Please design the small guide that keeps a plastic wafer cassette in its place on a lift platform. Two go on each platform, left and right, and a machine has six platforms: 240 guides a year.

The platform is an aluminium plate 10 mm thick. Each guide has two plain 6 mm through holes in it, 36 mm apart. Midway between them is a point 58 mm from the platform's centre line and 133 mm from the cassette's back stop. The line through the holes stands at 60 degrees to the centre line, mirrored on the other side. The cassette's foot comes to rest along the guide. A full cassette weighs about a kilogram, and a careless operator may knock it sideways with 50 N.

It mustn't scratch the cassettes or shed metal, and nothing should stick out under the plate.

Acetal is softer than the platform, slides well and sheds no metal, so the guide is one piece of it, milled from strip. At 240 a year a mould wouldn't pay.

The body is 54 x 14 mm and 8 mm high: long enough to cover both holes with 9 mm beyond each centre, and low enough to set a cassette over. Two pegs grow out of its underside, 36 mm apart. At 6.08 mm they press into the 6 mm holes, so there are no screws to loosen near the wafers. They are 8 mm long and end 2 mm inside the plate. A knock of 50 N shears them with 0.9 MPa. Square ends would stand 0.04 mm proud of the holes all round, so the holes' edges would shave the pegs and spoil the grip. Each peg's tip therefore has a chamfer of 0.5 mm at 45 degrees: it enters at 5.08 mm, and 7.5 mm of the peg is left to grip.

Both long edges are ribbed by six shallow scallops, 1.4 mm deep. The shape is symmetrical, so the same part fits left and right, either way round.

The model, in build123d:

```python
"""Cassette guide."""

import math
from build123d import *

RIGHT = (1, 0, 0)
BACK = (0, 1, 0)
UP = (0, 0, 1)
DOWN = (0, 0, -1)
BOTH = (-1, 1)
ADD, CUT = Mode.ADD, Mode.SUBTRACT


def place(at, way=UP, x=None):
    """A place whose own z points along way."""
    return Location(Plane(origin=at, z_dir=way, x_dir=x or (None if all(way) else BACK if abs(way[0]) == 1 else UP if way[0] else RIGHT)))


def grid(xs, ys, zs):
    xs, ys, zs = ([v] if isinstance(v, (int, float)) else v for v in (xs, ys, zs))
    return [(x, y, z) for x in xs for y in ys for z in zs]


GUIDE_PEGS, PEG_D = grid((-18, 18), 0, 0), 6  # pressed into the platform


def block(x0, x1, y0, y1, z0, z1, mode=ADD, r=0, along="z"):
    """A block or pocket between two corners, its edges along one axis rounded by r."""
    (x0, x1), (y0, y1), (z0, z1) = sorted((x0, x1)), sorted((y0, y1)), sorted((z0, z1))
    if r:
        u0, u1, v0, v1, w0, w1 = {"z": (x0, x1, y0, y1, z0, z1), "y": (x0, x1, z0, z1, y0, y1), "x": (y0, y1, z0, z1, x0, x1)}[along]
        return prism([(u0, v0, r), (u1, v0, r), (u1, v1, r), (u0, v1, r)], along, w0, w1, mode)
    with Locations((x0, y0, z0)):
        Box(x1 - x0, y1 - y0, z1 - z0, align=Align.MIN, mode=mode)


def outline(points):
    """A face through corners (u, v) or (u, v, radius)."""
    with BuildSketch(mode=Mode.PRIVATE) as sketch:
        with BuildLine():
            Polyline(*[p[:2] for p in points], close=True)
        make_face()
        for radius in sorted({p[2] for p in points if len(p) > 2}):
            corners = [p[:2] for p in points if p[2:] == (radius,)]
            fillet([v for v in sketch.vertices() if any(math.dist((v.X, v.Y), c) < 1e-4 for c in corners)], radius)
    return sketch.sketch


def prism(points, along, start, end, mode=ADD):
    """Extrudes an outline: along z its corners are (x, y), along y (x, z), along x (y, z)."""
    plane, way = {"z": (Plane.XY.offset(start), UP), "y": (Plane.XZ.offset(-start), BACK), "x": (Plane.YZ.offset(start), RIGHT)}[along]
    extrude(plane * outline(points), amount=end - start, dir=way, mode=mode)


def boss(d, places, way, length, mode=ADD):
    with Locations(*[place(p, way) for p in (places if isinstance(places, list) else [places])]):
        Cylinder(d / 2, length, align=(Align.CENTER, Align.CENTER, Align.MIN), mode=mode)


def bore(d, places, way, depth):
    boss(d, places, way, depth, CUT)


with BuildPart() as guide:
    block(-27, 27, -7, 7, 0, 8)
    for s in BOTH:
        bore(4, [(x, 7.6 * s, 0) for x in (-24, -12, -4, 4, 12, 24)], UP, 8)
    boss(PEG_D + 0.08, GUIDE_PEGS, DOWN, 8)
    chamfer(guide.edges().group_by(Axis.Z)[0], 0.5)  # leads the pegs' tips into their holes

result = guide.part
```
